Between the head and chest of a walking robot there is an opening that would show the frame's roof. This part closes it. Datum: middle of the hip axis, x left, y rear, z up, mm.

- The roof's top is at z 708, with M3 threads at x ±52, y -30.
- A fixed neck of 56 diameter rises from the roof at x 0, y 10. The part is lowered over it before the head goes on.
- The head's underside begins at z 733.
- The white breastplate has a notch, seen from the front: x ±68 at z 673, widening to ±92 at z 740 and straight up from there. Its inner surface is 2.5 below the outer one. It comes off forward, often.
- The back cover begins at y 61.
- No load but dropped tools. No gap may show the frame. 20 a year.

A tray does the job: a floor at z 716, 17 mm below the head, that slopes down at the front to meet the chest. Walls at the sides and the rear run up under the white plates.

To hide the frame from every angle, the rim reaches 4 mm past the breastplate's notch and 3 mm under the back cover. It lies 0.3 mm below the plates' inner face, so the breastplate can slide off forward without catching.

The neck passes through a 58 mm hole, 1 mm clear all round. Two bosses stand on the roof beside it and hold the floor 5.5 mm above the metal. Their M3 screws go in from above, with the heads sunk in the tray.

I sinter it from PA12 with 2.5 mm walls. The rim has to follow the chest's facets, which a folded sheet wouldn't do. It is painted dark, so that it reads as shadow between head and chest.

CAD program (CadQuery, mm):

```python
"""Collar."""

import cadquery as cq

CLEAR = {2.5: 2.9, 3: 3.4, 4: 4.5, 5: 5.5, 6: 6.6}
CAGE_TOP = 700
ROOF = 8
NECK_Y = 10
NECK_D = 56
WALL = 2.5
BOSS_D = 11
WELL_D = 6.6
BOSS_FLOOR = 3
ARMOUR = 2.8                                  # the white plates lie this far outside the dark ones
TORSO_BLEND = 15
TORSO_PROFILE = [                             # (y, z) of the chest, yoke and top around the neck
    (-171, 484), (-176, 622), (-71.5857, 748.5019), (100, 764), (100, 484)]
NECK_NOTCH = [(68, 673), (92, 740), (92, 800)]
ARMOUR_SEAM_Y = 60
COLLAR_FLOOR = 716
COLLAR_SCREWS = [(-52, -30), (52, -30)]
DISH = [(-122, 684), (-78, COLLAR_FLOOR), (ARMOUR_SEAM_Y - 6, COLLAR_FLOOR), (ARMOUR_SEAM_Y - 2, 800), (-122, 800)]
DISH_R = 10
FAR = 1000

ROOF_TOP = CAGE_TOP + ROOF


def torso_body(grow):
    """The torso around the neck, with blended edges; grow moves its whole surface outward."""
    return (
        cq.Workplane("YZ")
        .polyline(TORSO_PROFILE).close()
        .offset2D(-TORSO_BLEND)
        .offset2D(TORSO_BLEND + grow)
        .extrude(100, both=True)
    )


def dish_body(half, grow=0):
    """The hollow of the tray, half as wide as given on each side; grow moves its outline outward."""
    profile = cq.Workplane("YZ").polyline(DISH).close()
    if grow:
        profile = profile.offset2D(grow, "intersection")
    return (
        profile.extrude(half, both=True)
        .edges("|X").edges(cq.NearestToPointSelector((0, *DISH[1]))).fillet(DISH_R - grow)
        .edges("|X").edges(cq.NearestToPointSelector((0, *DISH[2]))).fillet(DISH_R + grow)
    )


def cylinders(start, end, d, spots):
    return cq.Workplane("XY", origin=(0, 0, start)).pushPoints(spots).circle(d / 2).extrude(end - start)


def make_collar():
    """The dark tray in which the head sits."""
    notch_half = [(x + 4, z - 4) for x, z in NECK_NOTCH]
    notch = (
        cq.Workplane("XZ", origin=(0, ARMOUR_SEAM_Y + 4, 0))
        .polyline(notch_half + [(-x, z) for x, z in reversed(notch_half)]).close()
        .extrude(FAR)
    )
    half = NECK_NOTCH[0][0] + 6

    underlay = torso_body(-ARMOUR).cut(torso_body(-ARMOUR - WALL))
    tray = dish_body(half + WALL, WALL).intersect(torso_body(-ARMOUR - 1))
    return (
        underlay.intersect(notch)
        .union(tray)
        .union(cylinders(ROOF_TOP, COLLAR_FLOOR - 1, BOSS_D, COLLAR_SCREWS))
        .cut(dish_body(half))
        .cut(cylinders(ROOF_TOP - 1, COLLAR_FLOOR + 1, NECK_D + 2, [(0, NECK_Y)]))
        .cut(cylinders(ROOF_TOP, COLLAR_FLOOR + 1, CLEAR[3], COLLAR_SCREWS))
        .cut(cylinders(ROOF_TOP + BOSS_FLOOR, COLLAR_FLOOR + 1, WELL_D, COLLAR_SCREWS))
    )


result = make_collar()
```
